We need the conductor that takes one pole's current out of a 200 A breaker to its busbar. Take the busbar's M6 stud as datum. The busbar's flat pad reaches 12 mm either way from it.

The breaker case begins 13 mm from the stud. Its floor is level with the pad, and the channel there is 31.8 mm wide. Two M4 screws come up through the floor 21 mm from the stud, 9 mm either side of the centreline, and stand 3 mm above it. They must hold the conductor down. The cover's end wall hangs to 3.6 mm above the floor.

A trip heater with a foot 20 mm wide is brazed on top, from 34 to 52 mm from the stud. It gives off 10 W.

The conductor carries 200 A continuously. Keep it below 3.5 A/mm² wherever it carries the whole current. There are two per panel, so 120,000 a year.

Floor and pad are level, so a flat strap does the job without a bend. It is blanked from 3 mm copper, which passes 0.6 mm under the cover's wall. Silver plating keeps the bolted joint's resistance low when warm.

The strap is 24 mm wide, or 72 mm², which gives 200 / 72 = 2.8 A/mm². It is 66 mm long: 12 mm beyond the stud, to use the whole pad, and 2 mm past the heater's foot.

Two M4 holes in a 24 mm strip would leave 16 × 3 = 48 mm², or 4.2 A/mm², and only 1 mm of edge beside each thread. So the strap widens there to 31 mm. That leaves 69 mm², 2.9 A/mm², and 4.5 mm of edge, and still fits the channel. The threads are in the strap itself, so these screws need no nuts.

The 6.4 mm stud hole cuts the section to 53 mm², but there the busbar below shares the current.

The model, in FreeCAD:

```python
"""Load strap. The origin is on the centreline at the end of the breaker case, level with its floor; the stud is at y = -13."""

import FreeCAD as App
import Part
from FreeCAD import Vector

CU = 3
STUD_Y = 537
STRAP_W = 24
MAIN_Y = 550
EAR_W = 31
EAR_L = 14
EAR_PITCH = 18
LOAD_EAR_Y = 8
TRIP_Y = 13
ARMATURE_T = 3
SETTING_OUT = 3.5
BIMETAL_T, BIMETAL_GAP = 1, 0.5  # thickness of the trip unit's bimetal strip, which lies against the heater, and the gap before it
BIMETAL_Y = TRIP_Y + ARMATURE_T + SETTING_OUT + BIMETAL_GAP
HEATER_Y = BIMETAL_Y + BIMETAL_T
HEATER_FOOT = 18


def rounded_plate(width, length, y):
    """A plate of the strap's thickness, centred on (0, y), with its corners rounded to 2 mm."""
    plate = Part.makeBox(width, length, CU, Vector(-width / 2, y - length / 2, 0))
    corners = [e for e in plate.Edges if abs(e.CenterOfMass.z - CU / 2) < 1e-6]
    return plate.makeFillet(2, corners)


def flat_bar(start, end, holes, ear_y=None):
    """A copper strap along y, with holes as {y: diameter}, and two ears that are tapped M4."""
    bar = rounded_plate(STRAP_W, end - start, (start + end) / 2)
    if ear_y:
        bar = bar.fuse(rounded_plate(EAR_W, EAR_L, ear_y))
        for x in (-EAR_PITCH / 2, EAR_PITCH / 2):
            bar = bar.cut(Part.makeCylinder(2, CU + 2, Vector(x, ear_y, -1)))
    for y, d in holes.items():
        bar = bar.cut(Part.makeCylinder(d / 2, CU + 2, Vector(0, y, -1)))
    return bar.removeSplitter()


stud = STUD_Y - MAIN_Y

result = flat_bar(stud - STRAP_W / 2, HEATER_Y + HEATER_FOOT + 2, {stud: 6.4}, LOAD_EAR_Y)  # lug hole for an M6 stud
Part.show(result)
```
